The battery and most of the electronics of a small submersible sit on one deck inside its dry hull; please design that deck. 500 a year.

x runs aft from midships, y to starboard. Two end discs, 4 thick, have inner faces at x = -107 and 114.5, each with two slots 16.4 x 3.4 at y = ±26. They are already clamped apart by stays, so the deck must not act as a strut. A camera bracket lies flat on the bow disc's outer face and covers the inner 2 mm of its port slot. The stays leave 81 mm of width.

Underneath: a 0.3 kg battery, 68 x 55 x 37, centred at x = -70, held by 4.6 mm cable ties at x = -88 and -52. Its leads rise at x = -41 with a plug of 8.1 x 15.5. Four speed controllers, 26 x 14 x 9, sit at x = 92, y = ±10 and ±27. Each sends a 10.2 x 5.2 plug and a thin signal lead up just ahead of it.

On top: a circuit board on M3 posts at x = -29.5 and 57.5, y = ±30.5.

Light loads and many openings make this a laser-cut sheet. ABS, 3 mm thick, fits the discs' slots and insulates. The battery's 3 N bends it by about 90 N mm, under 1 MPa.

The deck is 80 mm wide, 0.5 mm clear of each stay. Between the discs it is 220.8 mm long in a gap of 221.5 mm, which leaves 0.7 mm. Two 16 mm tabs at each end enter the discs and, with the deck against the stern disc, stop 0.5 mm short of their far faces. As the deck slides forward, its port tab meets the camera bracket first, so the end play is 0.5 mm, and the deck never takes the clamp.

An 11 x 20 mm slot passes the battery's plug. Ahead of each controller a 12 x 8 mm slot passes its plug and signal lead. Four separate slots, not one wide one, leave webs that add up to 48 mm of the 80 mm width, so the deck stays stiff there. Pairs of 6 x 3 mm slots beside the battery take the ties, and four 3.4 mm holes the board's posts.

CAD program (FreeCAD, mm):

```python
"""Tray deck."""

import FreeCAD as App
import Part
from FreeCAD import Vector

SIDES = (-1, 1)  # port, starboard; the bow is at -x
CLEAR = {2: 2.4, 2.5: 2.9, 3: 3.4, 4: 4.5, 5: 5.5}  # clearance holes by screw size
SHEET = 3
BULKHEAD_X = 133.5
HULL_END = BULKHEAD_X + SHEET
SPIGOT_L = 18
DISC_T = 4
BOW_DISC_X, STERN_DISC_X = -111, HULL_END - SPIGOT_L - DISC_T
DECK_HALF = 40
DECK_TAB = 16
DECK_TAB_Y = 26
DECK_PLAY = 0.7
BATTERY_SIZE = (68, 55, 37)
STRAPS_X = (-88, -52)
STRAP_W = 4.6
BATTERY_SLOT = (-41, 11, 20)  # x, length and width; passes an XT60 plug, 8.1 x 15.5
ESC_SLOT = (68, 12, 8)  # one before each speed controller passes its XT30 plug, 10.2 x 5.2; the webs between them carry the deck
ESC_Y = (-27, -10, 10, 27)
BOARD_X = 14
BOARD_HOLES = [(a * 43.5, b * 30.5) for a in (-1, 1) for b in SIDES]


def between(u0, u1, v0, v1):
    return Part.makeBox(u1 - u0, v1 - v0, SHEET, Vector(u0, v0, 0))


deck = between(BOW_DISC_X + DISC_T + DECK_PLAY, STERN_DISC_X, -DECK_HALF, DECK_HALF)
tabs = []
for side in SIDES:
    tabs.append(between(BOW_DISC_X + 0.5, STERN_DISC_X + DISC_T - 0.5, side * DECK_TAB_Y - DECK_TAB / 2, side * DECK_TAB_Y + DECK_TAB / 2))
deck = deck.multiFuse(tabs).removeSplitter()

cuts = []
for (x, length, width), places in ((BATTERY_SLOT, [0]), (ESC_SLOT, ESC_Y)):
    for y in places:
        slot = between(x - length / 2, x + length / 2, y - width / 2, y + width / 2)
        cuts.append(slot.makeFillet(3, [e for e in slot.Edges if e.BoundBox.ZLength > SHEET / 2]))
for x in STRAPS_X:
    for side in SIDES:
        y = side * (BATTERY_SIZE[1] + SHEET) / 2
        cuts.append(between(x - (STRAP_W + 1.4) / 2, x + (STRAP_W + 1.4) / 2, y - SHEET / 2, y + SHEET / 2))
for x, y in BOARD_HOLES:
    cuts.append(Part.makeCylinder(CLEAR[3] / 2, SHEET, Vector(BOARD_X + x, y, 0)))

result = deck.cut(cuts)
Part.show(result)
```
